At the front of a robot's wrist, the tool flange turns in a greased bearing. This part holds the lip seal round the flange and closes the bearing's room.

All heights are from the wrist's flat front face.
- The face is 140 mm across, with a bearing of 120 mm outside diameter flush in it and six M4 threads on a 129 mm circle.
- The flange is 90 mm in diameter from 1 to 17 mm, and turns at up to 550°/s.
- Seal: 90 × 110 × 8 mm, pressed in.
- A tool is bolted on at 17 mm, so stay below 15 mm, screw heads included.
- Load: only the seal's press fit. Weight at the wrist costs payload.
- Metal dust and spatter outside.
- 60 pieces a year.

It carries almost no load and sits at the end of the arm, so it is aluminium: 6061, turned, then drilled on the mill and painted.

The outside matches the wrist at 140 mm. A seat of 110 mm, 9 mm deep from the rear, takes the seal with 1 mm to spare. In front of it a lip 3 mm thick closes in to 94 mm. It stops the seal and shields it from spatter, and leaves 2 mm all round the turning flange. The total is 12 mm, 5 mm short of the tool.

The rear face covers the outer 5 mm of the bearing's ring and the joint round it. Dry metal on metal would let grease creep out, so the ring is set on the wrist with flange sealant. Six M4 heads are sunk so that none stands out toward the tool. Their 8 mm counterbores leave 5.5 mm of metal to the seal's seat.

The part in CadQuery (millimetres):

```python
"""J6 seal ring."""

import cadquery as cq

CLEARANCE = 4.5  # ISO 273
COUNTERBORE = 8
WRIST_RING = 70
HEIGHT = 12
SEAT_DIAMETER, SEAT_DEPTH = 110, 9
BORE = 94
CHAMFER = 0.5
SCREW_CIRCLE, SCREW_COUNT = 129, 6
GRIP = 7

result = (
    cq.Workplane("XY")
    .circle(WRIST_RING)
    .circle(BORE / 2)
    .extrude(HEIGHT)
    .cut(cq.Workplane("XY").circle(SEAT_DIAMETER / 2).extrude(SEAT_DEPTH))
)

# a chamfer on each square outer corner
result = (
    result.edges("%CIRCLE")
    .filter(
        lambda e: not (
            abs(e.Center().z - SEAT_DEPTH) < 0.01
            and abs(e.radius() - SEAT_DIAMETER / 2) < 0.01
        )
    )
    .chamfer(CHAMFER)
)

# Clearance holes for the screws, with counterbores from under the heads
result = (
    result.faces(">Z")
    .workplane(origin=(0, 0, HEIGHT))
    .polarArray(SCREW_CIRCLE / 2, 0, 360, SCREW_COUNT)
    .cboreHole(CLEARANCE, COUNTERBORE, HEIGHT - GRIP)
)
```
